A tabletop barbecue stands on four of these, one under each leg of its metal base.

- Holds the leg's flat underside 15 mm above the table.
- The leg ends in a half round, 39 mm across. Its underside is a 3 mm rim round a 10 mm boss in the middle, with an M5 thread 11 mm deep. The rim follows the half round and the leg's two sides; towards the middle of the base the leg is hollow and has no rim.
- The M5 pan-head screw has a head 9.5 mm across and 3.7 mm high, which must never touch the table.
- The loaded grill weighs 230 N. On an uneven table two feet may carry it all, so 115 N each.
- Must not scratch a wooden table. Outdoor use, rain.
- 80,000 a year.

At 80,000 a year this is an injection moulding, in PA6, which is kinder to wood than metal and does not rust.

The foot is a cup, 39 mm across at the top to match the leg and open towards it, so the leg hides the inside. Walls are about 2.5 mm, with six 1.2 mm ribs between hub and rim. At the top the outer wall has about 244 mm², of which the leg's rim covers about 150 mm², so 115 N gives only 0.8 MPa, even if the boss carries nothing.

The screw sits in an 11 mm bore and bears on a 2.5 mm floor at the leg's end. Its head stops 15 - 2.5 - 3.7 = 8.8 mm above the table.

The mould's gate goes in the sole, where a stub would scratch or rock. A dimple 0.7 mm deep sinks it.

The part in CadQuery (millimetres):

```python
"""Foot."""

from math import radians, tan
import cadquery as cq

MOULD_R = 0.7
FOOT_D = 39
FOOT_H = 15
PLASTIC_WALL, FOOT_BORE, RIB_PLASTIC = 2.5, 11, 1.2
DIMPLE_X, DIMPLE_R, DIMPLE_DEPTH = (FOOT_D + FOOT_BORE) / 4, 6, 0.7  # a dimple in the foot's sole, under a rib, sinks the gate's vestige
SCREWS = {4: (8, 3.1, 0.7, 4.5), 5: (9.5, 3.7, 0.8, 5.5)}


def slope(angle):
    return tan(radians(angle))


r, w, bore, lean = FOOT_D / 2, PLASTIC_WALL, FOOT_BORE / 2, FOOT_H * slope(1.5)
foot = (
    cq.Workplane("XZ")
    .polyline([(bore + lean, 0), (r - lean, 0), (r, FOOT_H), (r - w + lean, FOOT_H), (r - w - lean, w), (bore + w + lean, w),
               (bore + w - lean, FOOT_H), (SCREWS[5][3] / 2, FOOT_H), (SCREWS[5][3] / 2, FOOT_H - w), (bore, FOOT_H - w)])
    .close()
    .revolve(360, (0, 0, 0), (0, 1, 0))
    .edges("<Z").edges(cq.selectors.RadiusNthSelector(-1)).fillet(1)
)
ribs = (
    cq.Workplane("XY", origin=(0, 0, w))
    .polarArray((r + bore) / 2, 0, 360, 6)
    .rect(r - bore - w - 1, RIB_PLASTIC)
    .extrude(FOOT_H - w - 1, taper=0.7)
)
foot = foot.union(ribs)

# the sharp inside corners: around the ribs and the floor, and under the screw's seat
foot = (
    foot.edges(cq.selectors.BoxSelector((-r, -r, w / 2), (r, r, FOOT_H - 0.5), boundingbox=True))
    .filter(lambda e: e.Center().z < FOOT_H - w - 0.1 or (e.geomType() == "CIRCLE" and e.radius() > bore - 0.1))
    .fillet(MOULD_R)
)

dimple = cq.Workplane("XZ", origin=(DIMPLE_X, 0, DIMPLE_DEPTH - DIMPLE_R)).sphere(DIMPLE_R)
result = foot.cut(dimple)
```
